- First gear of a robot's forearm-roll drive, carried by the servo motor's shaft.
- Datum: the motor's flange face. The motor's centring rim stands 4 mm proud of it.
- Shaft: 19 mm, 40 mm long, with a 6 mm key from 10 to 34 mm that stands 2.5 mm above the shaft, and an M6 thread in its end.
- Mating wheel: module 2, 88 teeth, 20°, 110 mm centre distance, lying 33 to 51 mm from the datum. The ratio is 4:1.
- Room: a bore 60 mm across round the shaft.
- Torque: 8.4 N m continuous, 25 N m peak, reversing; about 2,940 rpm.
- Runs in grease. Little backlash wanted.
- 150 a year.

A ratio of 4:1 at 110 mm centres fixes 22 teeth of module 2, 48 mm over the tips. The teeth run from 31 to 53 mm, 2 mm past the wheel at each end, so small errors in height cost no contact.

At peak, 25 N m / 22 mm = 1.14 kN. Over an 18 mm face that bends a tooth root with about 100 MPa. The load reverses all day, so I choose 16MnCr5, hobbed and then case hardened, with the bore ground afterwards.

The keyway is slotted from the motor side and runs out into a groove, because the bore is closed by a 6 mm web. An M6 screw, sunk in the far end, pulls that web against the shaft's end. The keyway's corners lie on 25.3 mm, and in a groove of 25 mm the slotting tool would catch the wall by 0.16 mm, so the groove is 26 mm across. Under the tooth roots 6.5 mm of steel remain over it. A 38 mm hub reaches back to 7 mm from the flange, clear of the motor's rim, so hub and teeth together cover the whole key.

CAD program (build123d, mm):

```python
"""J4 pinion."""

import math
from typing import NamedTuple
from build123d import *

ADD = Mode.ADD
CUT = Mode.SUBTRACT
CLEARANCE = {3: 3.4, 4: 4.5, 5: 5.5, 6: 6.6, 8: 9, 10: 11, 12: 13.5, 16: 17.5}
CAP_HEAD = {3: (5.5, 2.5), 4: (7, 3), 5: (8.5, 4), 6: (10, 5), 8: (13, 6), 10: (16, 8), 12: (18, 10), 16: (24, 14)}  # head, key
KEYS = {16: (5, 2), 19: (6, 2.5), 35: (10, 3)}  # DIN 6885: width, and height over the shaft


def polar(r, angle):
    return r * math.cos(math.radians(angle)), r * math.sin(math.radians(angle))


def circle_of(r, count, start=0):
    return tuple(polar(r, start + k * 360 / count) for k in range(count))


def box_corners(x0, x1, y0, y1, r=0):
    return [(x, y, r) for x, y in ((x0, y0), (x1, y0), (x1, y1), (x0, y1))]


def outline(plane, points):
    """A polygon; a third number rounds its corner."""
    with BuildSketch(plane) as sketch:
        Polygon(*[p[:2] for p in points], align=None)
        for p in points:
            if len(p) > 2 and p[2]:
                fillet(sketch.vertices().sort_by_distance((p[0], p[1], 0))[0], p[2])
    return sketch.sketch


def prism(place, points, z0, z1, mode=ADD):
    plane = Plane(place).offset(z0)
    extrude(outline(plane, points), z1 - z0, dir=plane.z_dir, mode=mode)


def spin(profile, place=Pos(), mode=ADD):
    """Revolves (radius, height) about the z of a place."""
    revolve(outline(Plane(place * Rot(90, 0, 0)), profile), Axis(place), mode=mode)


def rod(d, z0, z1, place=Pos(), mode=ADD):
    with Locations(*[p * Pos(0, 0, (z0 + z1) / 2) for p in (place if isinstance(place, list) else [place])]):
        Cylinder(d / 2, abs(z1 - z0), mode=mode)


class Seat(NamedTuple):
    """A machined face or bore: all within d is cut away from the floor (the place) up to height; inside hollow there is nothing to cut."""
    place: Location
    d: float
    height: float
    hollow: float = 0
    lead: float = 0  # chamfer at the mouth of a fit
    stud: float = 0  # diameter of a spigot that is left standing


class Holes(NamedTuple):
    """Like holes, drilled d to depth; tapped to thread_depth, or reamed."""
    places: list
    d: float
    depth: float
    thread: float = 0
    thread_depth: float = 0
    pitch: float = 0
    reamed: bool = False


def cutter_shape(cut):
    """The room that one seat or hole leaves, about z."""
    if isinstance(cut, Seat):
        r, top = cut.d / 2, cut.height
        wall = [(r, top - cut.lead), (r + cut.lead, top)] if cut.lead else [(r, top)]
        profile = [(cut.stud / 2, 0), (r, 0), *wall, (cut.stud / 2, top)]
    else:
        r, mouth = cut.d / 2, (cut.thread or cut.d) / 2
        step = [(r, -cut.thread_depth), (mouth, -cut.thread_depth)] if cut.thread else []
        profile = [(0, -cut.depth - 0.6 * r), (r, -cut.depth), *step, (mouth, 1), (0, 1)]
    with BuildPart() as room:
        spin(profile)
    return room.part


def machine(cuts):
    """Cuts seats and holes from the piece that is being built."""
    seats = [cutter_shape(cut).moved(cut.place) for cut in cuts if isinstance(cut, Seat)]
    holes = [room.moved(p) for cut in cuts if isinstance(cut, Holes) for room in [cutter_shape(cut)] for p in cut.places]
    for rooms in filter(None, (seats, holes)):
        add(rooms, mode=CUT)


class Motor(NamedTuple):
    """The flange face lies at z = 0, and the shaft points to +z."""
    title: str
    torque: float
    brake: float
    square: float
    length: float
    cap: float
    cap_length: float
    pilot: float
    bolt_circle: float
    screw: int
    shaft: int
    shaft_length: float
    end_screw: int
    plug: float
    sockets: tuple  # radius, z, side and the way of the plug's tail, for power and for the encoder
    kg: float
    rpm: int = 3000

    @property
    def name(self):
        return f"AC servo motor {self.title} {self.torque:g} N m, up to {self.rpm} rpm, 24 V brake {self.brake:g} N m, absolute encoder, thermal protector, shaft seal"

    @property
    def flange(self):
        return round(0.1 * self.square)

    @property
    def bolts(self):
        return circle_of(self.bolt_circle / 2, 4, 45)


ROLL = Motor("1.8 kW", 8.4, 20, 130, 175, 80, 32, 110, 145, 8, 19, 40, 6, 24, ((65, -150, 0, 180), (40, -191, 0, 180)), 9)


class Stage(NamedTuple):
    """The spur pair ahead of a hollow reducer. Heights are behind the reducer's mounting face."""
    module: float
    pinion: int
    wheel: int
    shoulder: float
    width: float
    bolts: tuple
    screw: int
    bearing: tuple
    bearing_at: float
    sleeve: tuple  # bore and outside of the cable sleeve
    seal: tuple  # outside and width of its lip seal
    motor_at: float

    @property
    def distance(self):
        return self.module * (self.pinion + self.wheel) / 2


G4 = Stage(2, 22, 88, 45, 18, circle_of(48, 6, 30), 6, (70, 90, 10), 66, (52, 58), (72, 8), 96)
BACKLASH = 0.15


class Turned(NamedTuple):
    """(radius, z) along the outside and along the bore, both with z rising."""
    outside: list
    bore: list = ()


def turned(shape, cuts=()):
    ends = [(0, shape.outside[0][1]), (0, shape.outside[-1][1])]
    bore = list(shape.bore)
    inside = bore if bore and bore[0][1] == ends[0][1] and bore[-1][1] == ends[1][1] else ([*bore, ends[1]] if bore and bore[0][1] == ends[0][1] else [ends[0], *bore] if bore else ends)
    with BuildPart() as part:
        spin([*shape.outside, *inside[::-1]])
        machine(cuts)
    return part.part


def gear_outline(plane, module, teeth):
    """Involute teeth of 20 degrees with chamfered roots, one of them on +x."""
    pitch = module * teeth / 2
    base, root, tip = pitch * math.cos(math.radians(20)), pitch - 1.25 * module, pitch + module
    involute = lambda r: math.sqrt(max(r * r / base / base - 1, 0)) - math.acos(min(base / r, 1))
    half = lambda r: math.degrees((math.pi * module - BACKLASH) / 4 / pitch + involute(pitch) - involute(r))
    low = max(base, root + 0.38 * module)
    flank = [(r, half(r)) for r in (low, (low + tip) / 2, tip)]
    foot = min(half(low) + math.degrees(0.16 * module / root), 170 / teeth)
    with BuildLine() as tooth:
        for way in (-1, 1):
            ThreePointArc(*[polar(r, way * a) for r, a in flank])
            Line(polar(root, way * foot), polar(low, way * half(low)))
        Line(polar(tip, -half(tip)), polar(tip, half(tip)))
        Line(polar(root, foot), polar(root, 360 / teeth - foot))
    with BuildSketch(plane) as sketch:
        make_face([edge.rotate(Axis.Z, k * 360 / teeth) for k in range(teeth) for edge in tooth.edges()])
    return sketch.sketch


def tip_radius(stage, teeth):
    return stage.module * (teeth + 2) / 2


def teeth_span(stage):
    """Where a pinion's teeth begin and end, from its motor's flange."""
    end = stage.motor_at - stage.shoulder + 2
    return end - stage.width - 4, end


def pinion_screw_at(stage, motor):
    return teeth_span(stage)[1] - motor.end_screw - 1


def pinion_shape(stage, motor, hub):
    (start, end), r, bore = teeth_span(stage), tip_radius(stage, stage.pinion), motor.shaft / 2
    hole, sink, seat = CLEARANCE[motor.end_screw] / 2, CAP_HEAD[motor.end_screw][0] / 2 + 1, pinion_screw_at(stage, motor)
    relief, relief_at = bore + KEYS[motor.shaft][1] + 1, key_span(motor)[1] + 1  # the keyway runs out into this groove, corners and all
    return Turned([*hub, (hub[-1][0], start), (r, start), (r, end)],
                  [(bore + 0.5, hub[0][1]), (bore, hub[0][1] + 0.5), (bore, relief_at), (relief, relief_at), (relief, motor.shaft_length),
                   (hole, motor.shaft_length), (hole, seat), (sink, seat), (sink, end)])


def key_span(motor):
    return 10, motor.shaft_length - 6


def keyway(motor, z0, z1, place=Pos()):
    width, height = KEYS[motor.shaft]
    prism(place, box_corners(0, motor.shaft / 2 + height + 0.3, -width / 2, width / 2), z0, z1, CUT)


J4_PINION_SHAPE = pinion_shape(G4, ROLL, [(18, 7), (19, 8)])
stage = G4
motor = ROLL
shape = J4_PINION_SHAPE

start, end = teeth_span(stage)
with BuildPart() as gear:
    add(turned(shape))
    with BuildPart(mode=CUT):
        rod(2 * tip_radius(stage, stage.pinion) + 2, start, end)
        extrude(gear_outline(Plane.XY.offset(start), stage.module, stage.pinion), end - start, dir=(0, 0, 1), mode=CUT)
    keyway(motor, shape.outside[0][1], key_span(motor)[1] + 1)

result = gear.part
```
